- Right-hand main member of a spraying quadcopter's frame; 400 a year.
- Datum: ground, midway between arm hinges; (aft, up) in mm. Inner face 142 from the centreline.
- Arm forks outside, cross members inside, centred at (-298.9, 513.5) and (298.9, 627.5). Each: four M6 bolts at ±27 x ±24, two 8 mm dowels at ±25 vertically, a 34 mm cable way; pattern leans 6° aft.
- Skid, M8: (-311, 448), (-256, 430), (324, 546), (376, 571). The rear skid socket passes through the member's lower edge: 35 wide, leaning 25.5° forward, its top 28 up the leg from (357, 545).
- Load cells, M4 from above: aft -178 and -163 at height 576; 43 and 58 at 612.
- Battery tray, M6: (140, 533), (220, 567). Tie bar, M6: (117, 603). Tank plunger, M10x1: (-35, 578).
- Arm clips, M4 pairs 18 apart: (-73, 558), (14, 589).
- Leads of 6 mm run inside, end to end.
- Loads: 490 N at each rotor, 764 mm outboard and 546 mm beyond its fork's centre, fore or aft; 118 kg landing at 0.5 m/s. Outdoor, wet.

Every neighbour bolts to one flat member, so I mill it from 7075 plate and anodise it. The plate is 10 mm thick. That gives the M8 skid threads 1.25 diameters of length and leaves 3 mm beside each M4 load-cell thread in the top edge.

A long pocket, 8.5 mm deep, opens towards the centreline. It takes out weight and forms the channel for the 6 mm leads, so they need no separate duct. A 1.5 mm web closes its outer side.

Three smaller reliefs lighten the ends. Between them, full-thickness metal runs from the skid bolts up to each fork, because the landing load takes that path. I estimate about 250 MPa there, still to be tested.

Pocket corners have radii of 6.5 mm or more for a stiff cutter. The dowel holes are reamed; the fork bolts have clearance, so the dowels set the fork's position.

CAD program (FreeCAD, mm):

```python
"""Side member right.

x runs aft and y up from the brief's datum; the finished part's inner face is at z = 0, its outer face at z = -10.
Some names keep the aircraft's axes: "y, z" below are x and y here, and FORE points down the plate.
"""

import math

import FreeCAD as App
import Part
from FreeCAD import Vector

UP = Vector(0, 0, 1)
FORE = Vector(0, -1, 0)
SIDES = (1, -1)
PITCH = {3: 0.5, 4: 0.7, 5: 0.8, 6: 1, 8: 1.25, 9.73: 0.907, 10: 1, 12: 1}  # 9.73 is G1/8; M10 and M12 are fine threads
CLEAR = {3: 3.4, 4: 4.5, 5: 5.5, 6: 6.6, 8: 9}
LEAD_IN = 0.5
DRILL_POINT = 140


def sin(degrees):
    return math.sin(math.radians(degrees))


def cos(degrees):
    return math.cos(math.radians(degrees))


def tan(degrees):
    return math.tan(math.radians(degrees))


def turned(point, degrees, origin=(0, 0)):
    """A corner turned about zero, then moved to origin."""
    x, y, *radius = point
    return (origin[0] + x * cos(degrees) - y * sin(degrees), origin[1] + x * sin(degrees) + y * cos(degrees), *radius)


def outline(corners, level):
    """A face through corners (x, y, radius); the third number rounds that corner."""
    points = [Vector(x, y, level) for x, y, _ in corners]
    bends = []
    for k, point in enumerate(points):
        radius = corners[k][2]
        back = (points[k - 1] - point).normalize()
        on = (points[(k + 1) % len(points)] - point).normalize()
        half = back.getAngle(on) / 2
        crown = point + (back + on).normalize() * (radius / math.sin(half) - radius)
        reach = radius / math.tan(half)
        bends.append((point + back * reach, crown, point + on * reach))
    edges = []
    for (start, crown, end), (following, _, _) in zip(bends, bends[1:] + bends[:1]):
        edges.append(Part.Arc(start, crown, end).toShape())
        edges.append(Part.LineSegment(end, following).toShape())
    return Part.Face(Part.Wire(edges))


def pad(corners, start, end):
    """Extrudes an outline between two levels."""
    return outline(corners, start).extrude(Vector(0, 0, end - start))


HINGE_Y = 285
HINGE_Z = {-1: 512, 1: 629}  # front, rear
HINGE_TILT = 6  # all hinge pins lean aft, which levels the four motors
SIDE_T = 10
SIDE_WEB = 1.5
BOLT_SHIFT, BOLT_Y, BOLT_Z = 14, 27, 24  # fork bolts: centre of the pattern from the pin, half pitches
FORK_BOLTS = [turned((a * BOLT_Y, b * BOLT_Z), -HINGE_TILT) for a in SIDES for b in SIDES]
FORK_DOWEL = 25
DOWEL_D = 8
CROSS_AT = {end: turned((end * BOLT_SHIFT, 0), -HINGE_TILT, (end * HINGE_Y, HINGE_Z[end])) for end in SIDES}
CABLE_WAY = 34  # a nylon bush lines it
SKID_PATH = [(-381, 140), (-342, 14), (-230, 14), (-115, 101), (233, 101), (362, 14), (482, 14), (482, 282)]  # y, z
LEG_RAKE = {-1: 18, 1: 25.5}
SOCKET_Z = {-1: 425, 1: 545}
SOCKET_BOLT = (-15, 29)  # along the leg, beside it


def leg_point(end, z):
    knee = SKID_PATH[0 if end < 0 else -1]
    return (knee[0] - end * (z - knee[1]) * tan(LEG_RAKE[end]), z)


def by_socket(end, *corner):
    """A corner (down the leg, beside it) as y and z on the side member."""
    return turned(corner, end * LEG_RAKE[end] - 90, leg_point(end, SOCKET_Z[end]))


CELL_SEATS = [(-185, 576), (36, 612)]  # front end of each load cell
CELL_SCREWS = (7, 22)
TIE_AT = (117, 603)
TRAY_BOLTS = [(140, 533), (220, 567)]
PLUNGER_AT = (-35, 578)
CLIP_AT = {-1: (206, -1), 1: (265, 1)}  # distance of each arm clip from its hinge, and whether its foot is below (1) or above (-1) the tube
CLIP_DROP, CLIP_SCREW = 68, 9


def by_clip(end, along, up):
    reach, way = CLIP_AT[end]
    return turned((along - end * reach, up * way), -HINGE_TILT, (end * HINGE_Y, HINGE_Z[end]))


SIDE_OUTLINE = [
    (-345, 478, 6), (-331, 420, 10), (-256, 398, 10), (-200, 455, 20), (-30, 478, 40), (100, 500, 30), (200, 554, 30), (270, 556, 20),
    by_socket(1, -3, -42, 6), by_socket(1, -3, -18.5, 2), by_socket(1, -29, -18.5, 5.5), by_socket(1, -29, 18.5, 5.5),
    by_socket(1, -3, 18.5, 2), by_socket(1, -3, 42, 6), by_socket(1, -34, 42, 6), (345, 662, 6), (235, 672, 20), (105, 612, 20),
    (25, 612, 20), (-95, 576, 20), (-205, 576, 10), (-250, 552, 20), (-338, 558, 6)]
SIDE_POCKET = [  # lightens the member and carries the front motors' leads
    (-296, 501, 7), (-256, 501, 7), (-256, 484, 7), (-204, 464, 10), (-30, 486, 30), (97, 508, 20), (124, 523, 7), (130, 543, 7), (152, 543, 7), (198, 562, 20), (212, 577, 7),
    (256, 577, 7), (256, 615, 7), (296, 615, 7), (296, 640, 7), (256, 640, 7), (256, 662, 7), (236, 664, 15), (134, 617, 7), (127, 593, 7), (106, 593, 7), (100, 604, 7), (70, 604, 7),
    (64, 596, 7), (35, 596, 7), (29, 581, 7), (-8, 583, 7), (-28, 566, 10), (-50, 566, 7), (-58, 550, 7), (-88, 552, 7), (-94, 568, 7), (-151, 568, 7), (-157, 560, 7), (-184, 560, 7),
    (-203, 568, 10), (-256, 541, 7), (-256, 526, 7), (-296, 526, 7)]
SIDE_RELIEFS = [[(-296, 476, 6.5), (-296, 420, 6.5), (-272, 414, 6.5), (-272, 444, 6.5), (-236, 444, 6.5), (-222, 460, 6.5), (-262, 476, 6.5)],
                [(262, 590, 6.5), (262, 566, 6.5), (304, 548, 6.5), (322, 590, 6.5)], [(340, 656, 6.5), (340, 590, 6.5), (371, 590, 6.5)]]  # solid metal runs from each skid up to its fork


def side_hole(point, d):
    return Part.makeCylinder(d / 2, SIDE_T, Vector(point[0], point[1], -SIDE_T), UP)


def lead_in(point, d):
    """A 45 degree countersink in the outer face, for a reamed hole."""
    r = d / 2 + LEAD_IN
    return Part.makeCone(r, 0, r, Vector(point[0], point[1], -SIDE_T), UP)


def edge_hole(y, z, d, depth):
    """A blind thread has its tap drill three pitches deeper."""
    at = Vector(y, z, -SIDE_T / 2)
    r, drilled_depth = d / 2 - PITCH[d] / 2, depth + 3 * PITCH[d]
    return [
        Part.makeCylinder(d / 2, depth, at, FORE),
        Part.makeCylinder(r, drilled_depth, at, FORE),
        Part.makeCone(r, 0, r / tan(DRILL_POINT / 2), at + FORE * drilled_depth, FORE)]


DOWELS = [turned((0, s * FORK_DOWEL), -HINGE_TILT, centre) for centre in CROSS_AT.values() for s in SIDES]
SIDE_HOLES = (
    [side_hole((y + a, z + b), CLEAR[6]) for y, z in CROSS_AT.values() for a, b in FORK_BOLTS] + [side_hole(TIE_AT, CLEAR[6])]
    + [side_hole(p, DOWEL_D) for p in DOWELS] + [lead_in(p, DOWEL_D) for p in DOWELS]
    + [side_hole(p, 6) for p in TRAY_BOLTS] + [side_hole(PLUNGER_AT, 10)]
    + [side_hole(by_socket(end, SOCKET_BOLT[0], s * SOCKET_BOLT[1]), 8) for end in SIDES for s in SIDES]
    + [side_hole(by_clip(end, s * CLIP_SCREW, -CLIP_DROP), 4) for end in SIDES for s in SIDES])
SIDE_EDGE_HOLES = [tool for y, z in CELL_SEATS for s in CELL_SCREWS for tool in edge_hole(y + s, z, 4, 10)]

member = pad(SIDE_OUTLINE, -SIDE_T, 0)
member = member.cut([pad(pocket, SIDE_WEB - SIDE_T, 0) for pocket in [SIDE_POCKET] + SIDE_RELIEFS])
member = member.cut([side_hole(centre, CABLE_WAY) for centre in CROSS_AT.values()])
member = member.cut(SIDE_HOLES + SIDE_EDGE_HOLES)

result = member.removeSplitter()
Part.show(result)
```
